Please design the rear wall of a greywater tank, through which its inlet, sludge drain, overflows and vents pass; 200 a year. Datum: the middle of the tank's width, at the top face of its floor.

- Side walls stand at x = ±228, inner faces. The PP floor has a groove 2 mm deep for this wall. A partition 10 mm thick meets it at x = 0.
- The lid's seal lies at height 720. 4.2 mm screws come down through it at x = ±55 and ±165.
- Two pipe stubs with 35 mm spigots: x = -65, heights 29.5 and 585.5.
- Two overflow pipes, 40 mm outside: x = ±80, height 665.5.
- Two vents with male G3/4 threads: x = ±27, height 690.5.

Water stands up to 650 mm deep, always. It carries soap, disinfectant and traces of ozone.

The floor is PP, and PP welds soundly only to PP, so this wall is PP too. It also stands soap and disinfectant. Ozone is its weak spot: it slowly oxidises PP and makes it brittle. How long a welded sample stands these traces is still to be tested.

Between a side wall and the partition 223 mm are free. At the bottom 6.4 kPa presses on it, which gives 0.0064 × 223² / 12 = 27 N mm per mm of height. In 10 mm plate that is 1.6 MPa, low enough for a load that never goes away. The thickness also gives the lid's screws an edge to bite in, with 3.3 mm pilots 20 mm deep, and the vents a full 10 mm of thread.

The plate is routed to 456 × 722 mm; the lowest 2 mm stand in the floor's groove and hold the wall in place for welding. The stubs get 35.2 mm holes and the overflows 40.4 mm, close enough to weld round. Between each vent and its overflow 25 mm of plate remain.

The part in CadQuery (millimetres):

```python
"""Tank rear, drawn lying: x along the wall, y up from the floor's top face, z = 0 in the middle of its thickness.

Constants that end in _Z are heights above the ground; FLOOR_Z is that of the floor's top face.
"""

import math
import cadquery as cq


def tan(degrees):
    return math.tan(math.radians(degrees))


def grid(xs, ys):
    return [(x, y) for x in xs for y in ys]


def both(value):
    return (-value, value)


PLINTH_UNDER = 3.5
PLINTH_WALL = 3.5
TUBE = 25
BASE_Z = PLINTH_UNDER + PLINTH_WALL
SHEET = 2.5
PAN_Z = BASE_Z + TUBE
DECK_Z = PAN_Z + SHEET
PILOT = {2.9: 2.3, 3.5: 2.8, 4.2: 3.3}  # for tapping screws
PLATE = 10
TANK_HALF = 238
TANK_H = 720
FLOOR_Z = DECK_Z + PLATE
G_3_4 = (26.441, 1.814)
G_1 = (33.249, 2.309)
PORT_X, LOW_PORT_Z, INLET_Z, OVERFLOW_X, OVERFLOW_Z, OVERFLOW_D, VENT_X, VENT_Z = 65, 74, 630, 80, 710, 40, 27, 735
PORTS = {"inlet": (-PORT_X, INLET_Z), "sludge": (-PORT_X, LOW_PORT_Z)}
OVERFLOWS, VENTS = grid(both(OVERFLOW_X), [OVERFLOW_Z]), grid(both(VENT_X), [VENT_Z])
END_SCREW_X = range(-165, 166, 110)


def drilled(x, high, d, depth):
    """A blind hole that ends in the drill's point."""
    r = d / 2
    bottom = high - depth
    return (
        cq.Workplane("XY")
        .polyline([(0, high), (r, high), (r, bottom), (0, bottom - r / tan(59))])
        .close()
        .revolve(360, (0, 0), (0, 1))
        .translate((x, 0, 0))
    )


EDGE_PILOT = 20
TANK_IN = TANK_HALF - PLATE
GROOVE_DEEP = 2


def spigot(thread):
    return math.ceil(thread[0]) + 1


def wall(half, screws=(), high=TANK_H):
    body = (
        cq.Workplane("XY")
        .box(2 * half, high + GROOVE_DEEP, PLATE)
        .translate((0, (high - GROOVE_DEEP) / 2, 0))
    )
    for x in screws:
        body = body.cut(drilled(x, high, PILOT[4.2], EDGE_PILOT))
    return body


REAR_HOLES = [(x, z - FLOOR_Z, d) for points, d in ((PORTS.values(), spigot(G_1) + 0.2), (OVERFLOWS, OVERFLOW_D + 0.4), (VENTS, G_3_4[0])) for x, z in points]

result = wall(TANK_IN, END_SCREW_X)
for x, y, d in REAR_HOLES:
    result = result.faces(">Z").workplane(origin=(x, y, 0)).hole(d)
```
